A time-delay fuse needs a small heater that warms a soldered joint more as the load rises. Positions are from the top face of a ceramic barrier, on its axis.

- Heat: 0.77 W at 3 A, within 5%, and little changed as it warms.
- It surrounds a ceramic sleeve 4.2 mm across and 4.7 mm tall. Cement, wiped to 5.9 mm across, must cover its turns and insulate them from each other.
- Lower end: it passes the barrier, 1.2 mm thick, through an 0.8 mm slot centred 2.58 mm from the axis at 0°. A strip is brazed to it between -3.2 and -1.7.
- Upper end: it is welded to an upright brass flat, 2.28 mm from the axis at 180°, between +4.7 and +5.3.
- It must survive 36 A for 0.1 s.
- Quantity: 2,000,000 a year.

0.77 W at 3 A means 0.086 ohm. Copper of the same length would have to be 0.12 mm wire, which melts after about 11 A²s, while the surge brings 130. Manganin has some 25 times copper's resistivity and changes little with temperature. It allows 0.6 mm wire: 0.43 µΩm × 56.5 mm / 0.283 mm² = 0.086 ohm.

The wire is formed in one piece. Three and a half turns from tail to tip bring the ends to opposite sides, where slot and flat are. The turns are 4.3 mm inside, so they slip over the sleeve, and 5.5 mm outside, within the cement. A pitch of 0.85 mm leaves 0.25 mm between turns for cement.

Both ends run straight and parallel to the axis. The tail reaches 3.2 mm below the barrier's top for the brazed lap. The tip is 1 mm long and lies along the flat. Smooth knees lead into the turns.

CAD program (build123d, mm):

```python
"""Heater coil. z = 0 is the barrier's top face.

The tail is drawn at -18.1 degrees and the tip at 161.9: turn the part by +COIL_TURN about z to bring them to 0 and 180.
"""

from math import atan, degrees
from build123d import *

WIRE, COIL_R, COIL_PITCH, COIL_TURNS, KNEE_R = 0.6, 2.45, 0.85, 3.5, 0.8  # 0.086 ohm +-5%
TAIL_L = 3.2
TIP_L = 1
COIL_TURN = degrees(atan(KNEE_R / COIL_R))  # the angle that each knee takes up round the axis
COIL_ARC = 360 * COIL_TURNS - 2 * COIL_TURN

with BuildPart() as coil:
    with BuildLine() as path:
        tail = Line((COIL_R, -KNEE_R, -TAIL_L), (COIL_R, -KNEE_R, 0))
        turns = Helix(COIL_PITCH, COIL_PITCH * COIL_ARC / 360, COIL_R, center=(0, 0, KNEE_R))
        top = Vector(COIL_R, KNEE_R, (turns @ 1).Z + KNEE_R).rotate(Axis.Z, COIL_ARC)
        tip = Line(top, top + (0, 0, TIP_L))
        for before, after in (tail, turns), (turns, tip):
            Spline(before @ 1, after @ 0, tangents=[before % 1, after % 0])
    with BuildSketch(Plane(tail @ 0)):
        Circle(WIRE / 2)
    sweep(path=path.wire())

result = coil.part
```
